- Crank plate of a spring-driven switch mechanism. It turns as one with a steel tube, 48 mm in diameter, which is the datum axis.
- At 80 mm radius it drives an insulating link, 12 mm thick, that runs beside it on a 12 mm pin.
- At 83 mm radius, 135° round from that pin, it holds one end of a round bar, 16 mm in diameter, on which the drive spring pulls.
- A second bar, 16 mm square, passes through the plate's plane at 57 mm radius, at the same angle when at rest. It must swing 42° either way relative to the plate, then push the plate round.
- Load: a stalled operator puts 140 N·m through the square bar; the spring gives 66 N·m.
- Dry gas, no upkeep. 160 a year.

Everything happens in one plane, so this is a flat 8 mm plate of S355, laser cut. It is later welded to the tube and to the round bar, and S355 welds easily.

One arm tapers from the hub to the link pin, where it is tapped M8 for a shoulder screw. On the other side a fan reaches out to 83 mm radius. In it lies a curved slot, from about 48 to 67 mm radius, with 1.3 mm of room inside the square bar and 2 mm outside it. Its ends are cut square to the bar at 42°, so they meet it on a full face.

If this plate alone took the stall, the force would be 140 / 0.057 = 2.5 kN. On 16 x 8 mm that is 19 MPa. The round bar's 16.1 mm hole sits outside the slot with 7.5 mm of metal between, and a round lobe encloses it.

The part in OpenSCAD (millimetres):

```openscad
// Rotor lever.

$fn = 180;

LAG = 42;
CRANK_R = 80;
PLATE_T = 8;
ROTOR_D = 48;
ROTOR_HEX = 41;
ROTOR_HUB_R = 34;
SPRING_ANGLE = -135;
DRIVE_BAR = 16;
DRIVE_R = 57;
ROTOR_BAR_R = 83;
SLOT_GAP = 2;

hexagon = false;

function polar(radius, angle) = radius * [cos(angle), sin(angle)];

function arc(radius, start, end) =
    let (steps = ceil(abs(end - start) / 360 * $fn))
    [for (i = [0:steps]) polar(radius, start + (end - start) * i / steps)];

seat = polar(ROTOR_BAR_R, SPRING_ANGLE);

// Two round ends and the tangents between them.
module arm(start, start_r, end, end_r) {
    hull() {
        translate(start) circle(r = start_r);
        translate(end) circle(r = end_r);
    }
}

module sector(radius, start, end) {
    polygon(concat([[0, 0]], arc(radius, start, end)));
}

// The drive bar winds the spring in it, either way. It is shorter than a throw:
// if the blades stick, the bar meets its end and the operator breaks them loose, or stalls.
module drive_slot() {
    half = DRIVE_BAR / 2;
    inner = DRIVE_R - half - SLOT_GAP;
    outer = DRIVE_R + half + SLOT_GAP;
    inner_swing = LAG + atan2(half, inner);
    outer_swing = LAG + atan2(half, outer);

    offset(r = SLOT_GAP) offset(delta = -SLOT_GAP)
        polygon(concat(
            arc(norm([inner, half]), SPRING_ANGLE - inner_swing, SPRING_ANGLE + inner_swing),
            arc(norm([outer, half]), SPRING_ANGLE + outer_swing, SPRING_ANGLE - outer_swing)
        ));
}

module lever() {
    difference() {
        union() {
            arm([0, 0], ROTOR_HUB_R, [0, CRANK_R], 16);
            sector(ROTOR_BAR_R, SPRING_ANGLE - LAG - 25, SPRING_ANGLE + LAG + 25);
            translate(seat) circle(r = DRIVE_BAR);
        }
        drive_slot();
        if (hexagon)
            circle(r = ROTOR_HEX / 2 / cos(30), $fn = 6);
        else
            circle(r = ROTOR_D / 2 + 0.1);
        for (hole = [[[0, CRANK_R], 8], [seat, DRIVE_BAR + 0.1]])
            translate(hole[0]) circle(d = hole[1]);
    }
}

rotate([90, 0, 90])
    linear_extrude(height = PLATE_T)
        lever();
```
